- Right half of a crane boom's base tube. It meets its mirror half on the boom's vertical middle plane.
- Datum: middle plane, tail end, underside of the floor.
- Foot cheek: a flat plate on the outer side wall, 85 mm from the middle.
- Next section slides inside: 154 mm wide, 272 mm high, floor 8 mm up. It has a narrow flat floor and sloping lower sides.
- Its tail pads press up into the upper corner with about 25 kN, anywhere along the tube.
- At the front it rests on a keel pad 66 mm wide, 2,064 to 2,124 mm from the tail, which lies through the floor on a collar round the mouth, and slides out forward.
- Side buttons, 24 mm: 2,064 mm along, 128 mm up; 1,980 mm along, 248 mm up. Roof button, 16 mm: 1,994 mm along, 18 mm off the middle.
- Whole tube's bending moment: 29 kN m.
- Outdoors; 150 a year.

The half tube is a long channel with three bends, cut by laser with all its holes and then folded. A closed tube could not be folded in one piece, so the seams lie on the middle plane in roof and floor.

The wall is 4.76 mm wear steel of 450 HB. The complete tube is 170 by 290 mm with a section modulus of about 286 cm³, so 29 kN m gives about 100 MPa. The hard steel is chosen for the pads, which slide on it and press locally.

The upper bend has an inside radius of 12.2 mm. The tail pads bear in this bend, so their 25 kN goes into the side wall and does not bend the flat roof. Sloping lower sides follow the next section and leave a narrow, stiff floor.

The mouth slopes: the floor runs on to 2,140 mm, 120 mm past the roof, and carries the keel pad further forward. The pad's notch is open to the front. Button holes are reamed for a push fit.

The part in CadQuery (millimetres):

```python
"""Section 1 right, on the -x side of the middle plane x = 0.

The tail end is at y = 930, and the tube runs from there toward -y; the underside of the floor is at z = 1160.
"""

import math
import cadquery as cq

T5 = 4.76
BOOM_HALF, BOOM_TOP, BOOM_BOTTOM, BOOM_FLAT, BOOM_CORNER = 85, 1450, 1160, 48, 17
ROOF_STEP = 10
SLANT, SLANT_Z = 120, (1245, 1388)
BOOM_TAIL = 930
MOUTH = -1090
SIDE_BUTTON = 24
SIDE_BUTTONS = ((-44, 1288), (40, 32))  # from the mouth: the lower one's height, and the upper one's depth under the next section's roof
KEEL_PAD = 60
KEEL_WIDTH = 66
KEEPER = 16
BUTTON = 16
BUTTON_X = 18
BUTTON_Y = 26


def boom_path(inset=0):
    """Half of the section's hexagon, inset from its outside."""
    half, flat = BOOM_HALF - inset, BOOM_FLAT - inset * math.tan(math.radians(30))
    bottom, top = BOOM_BOTTOM + inset, BOOM_TOP - inset
    return [(0, bottom), (-flat, bottom), (-half, bottom + (half - flat) * math.tan(math.radians(60))), (-half, top), (0, top)]


def half_boom(inset=0):
    """A solid bar with the half hexagon as its section, its bends rounded."""
    return (
        cq.Workplane("XZ", origin=(0, BOOM_TAIL, 0))
        .polyline(boom_path(inset))
        .close()
        .extrude(BOOM_TAIL - MOUTH + SLANT + 10)
        .edges("|Y and (not >X)")
        .fillet(BOOM_CORNER - inset)
    )


# All that lies past the mouth
low, high = SLANT_Z
slant = (
    cq.Workplane("YZ")
    .polyline([
        (MOUTH, 1600),
        (MOUTH, high),
        (MOUTH - SLANT, low),
        (MOUTH - SLANT, 1100),
        (MOUTH - 200, 1100),
        (MOUTH - 200, 1600),
    ])
    .close()
    .extrude(200, both=True)
)

# Hole in the roof for the screw that sets the play over the next section
roof_button = (
    cq.Workplane("XY", origin=(-BUTTON_X, MOUTH + BUTTON_Y, BOOM_TOP + 1))
    .circle(BUTTON / 2)
    .extrude(-(T5 + 2))
)

# Button holes in the side wall
(y0, z0), (y1, down) = SIDE_BUTTONS
side_buttons = (
    cq.Workplane("YZ", origin=(-BOOM_HALF - 1, 0, 0))
    .pushPoints([(MOUTH + y0, z0), (MOUTH + y1, BOOM_TOP - ROOF_STEP - down)])
    .circle(SIDE_BUTTON / 2)
    .extrude(T5 + 2)
)

# Notch in the front edge of the floor for the keel pad
keel_notch = cq.Workplane("XY", origin=(0, MOUTH - SLANT - 1, BOOM_BOTTOM - 1)).box(
    KEEL_WIDTH + 0.4, KEEPER + KEEL_PAD + 1.2, T5 + 2, centered=(True, False, False)
)

result = (
    half_boom()
    .cut(half_boom(T5))
    .cut(slant)
    .cut(roof_button)
    .cut(side_buttons)
    .cut(keel_notch)
)
```
